Each side of the robot's head ends in a round ear, and we need the white cover that closes it: 300 a year.

It sits on a ring whose flat outer face lies 117 mm from the head's middle. The ring has a 96 mm hole through a lip 5 mm thick, and its outer face is flat out to 106 mm diameter, where it rounds off. The cover goes on from outside and must centre itself. Nothing behind it comes within 10 mm of the ring's face.

Keep within 150 mm of the head's middle, so the head doesn't catch on people. Visitors will touch it and staff will wipe it. Expect a hand's push of 57 N. No edge may catch a sleeve, and no screw may show. There is no money for a tool of its own.

A shallow dome sheds sleeves and wipes clean. With no tool to pay for, I print it in PA12 powder, then smooth and paint it white.

The dome is half an ellipse, 104 mm across and 16 mm high, so its tip stands 133 mm from the head's middle. Its edge rests on the ring's flat face, 1 mm inside the point where that rounds off, and covers the 96 mm hole by 4 mm all round. That band takes the glue.

A round spigot under the dome centres it. It is 95.6 mm across, which leaves 0.2 mm all round in the hole, and 4 mm deep, so it stays within the 5 mm lip.

Inside it is hollow, with 2.2 mm at the crown and 2 mm in the spigot. That saves powder, and the domed form carries a hand's push. The open back lets the loose powder out.

The model, in build123d:

```python
"""Ear cap. z = 0 is the ring's flat outer face, 117 mm from the head's middle, and z points away from the head."""

from build123d import *

EAR_RING = 117
EAR_TIP = 133
EAR_CAP_D = 104

rise, edge = EAR_TIP - EAR_RING, EAR_CAP_D / 2
with BuildPart() as cap:
    with BuildSketch(Plane.XZ):
        Ellipse(edge, rise)
        split(bisect_by=Plane.XZ, keep=Keep.BOTTOM)
        Rectangle(2 * (edge - 4.2), 8)  # spigot
        Ellipse(edge - 6.2, rise - 2.2, mode=Mode.SUBTRACT)
        Rectangle(2 * (edge - 6.2), 8, align=(Align.CENTER, Align.MAX), mode=Mode.SUBTRACT)
        split(bisect_by=Plane.YZ)
    revolve(axis=Axis.Z)

result = cap.part
```
